- Weather cap over a scanning radar that looks all round from the nose of a cargo drone.
- The radar is an upright cylinder, 46 mm across and 64 mm tall, standing on a level round pad 75 mm across.
- Three screw holes of 3.8 mm pass up through the pad on a 30 mm radius, evenly spaced. The pad is 3 mm thick. Tapping screws of 2.9 x 9.5 mm come from below.
- The cap must let radar waves through on all sides and keep rain out.
- Sun, showers, -20 to 45 °C, and airflow in flight.
- 100 a year.

Radar waves must pass, which rules out metal and carbon. PA12 lets them through if the wall suits their wavelength, and at 100 a year printing beats paying for a mould. The paint shields the nylon from sun, and must hold no metal flake.

The cap is a plain round cup, 71 mm high, with walls and roof of 3.9 mm. It is 74 mm across at the foot, and 73 mm from 8 mm up. An even round wall treats the beam alike in every direction. But even 2 mm is not thin to a radar. At 24 GHz, a common band, half a wave in PA12 (permittivity about 2.6) is 12.5 / (2 x √2.6) = 3.9 mm, so a 2 mm wall would be about a quarter wave and throw back about a fifth of the power each way. At half a wave the echoes from the wall's two faces cancel, so wall and roof are 3.9 mm, which adds about 34 g. This suits a radar at 24 GHz, and whoever chooses the radar is asked to keep to that band; for one at 77 GHz, RADOME_WALL must be 2.4 mm, two half waves. 3.1 mm stays free over the radar and 9.6 mm around it.

Three bosses of 11 mm stand inside the foot and merge with the wall. They are only 10 mm high, which suits the 6.5 mm that the screws reach in, and keeps most of the radar's height clear. They pass the radar's case by 1.5 mm. With the screws coming from below, no hole pierces the outside. But driven rain can creep under a foot that stands dry on the pad, so a thin bead of neutral-cure silicone goes round under it before the screws are tightened. To reach the radar, the bead is cut, and a fresh one laid afterwards.

The model, in FreeCAD:

```python
"""Radome."""

import math
import FreeCAD as App
import Part
from FreeCAD import Vector

RADOME_WALL = 3.9  # half a wave in PA12 at 24 GHz; a radar at 77 GHz needs 2.4
RADOME_D = 74
RADOME_Z0 = 843
RADOME_STEP = 7
RADOME_Z1 = 914


def rods(d, z0, z1, at=((0, 0),)):
    return [Part.makeCylinder(d / 2, z1 - z0, Vector(x, y, z0)) for x, y in at]


def polar(r, angle):
    return r * math.cos(math.radians(angle)), r * math.sin(math.radians(angle))


def turned(profile):
    """Revolves (radius, z) points about z."""
    points = [Vector(x, 0, z) for x, z in profile]
    face = Part.Face(Part.makePolygon(points + points[:1]))
    return face.revolve(Vector(0, 0, 0), Vector(0, 0, 1), 360)


RADOME_SCREWS = [polar(30, a) for a in (90, 210, 330)]


def make_radome():
    """Its foot is bedded on the pad in a thin bead of silicone."""
    r, h, w, step = RADOME_D / 2, RADOME_Z1 - RADOME_Z0, RADOME_WALL, RADOME_STEP
    dome = turned([(r - w, 0), (r, 0), (r, step), (r - 0.5, step + 1), (r - 0.5, h), (0, h), (0, h - w), (r - w - 0.5, h - w), (r - w - 0.5, step + 1), (r - w, step)])
    rim = [e for e in dome.Edges if e.BoundBox.ZMin > h - 0.01 and isinstance(e.Curve, Part.Circle)]
    dome = dome.makeFillet(3, rim)
    dome = dome.fuse(rods(11, 0, 10, RADOME_SCREWS)).removeSplitter()
    return dome.cut(rods(2.3, 0, 10, RADOME_SCREWS))


result = make_radome()
Part.show(result)
```
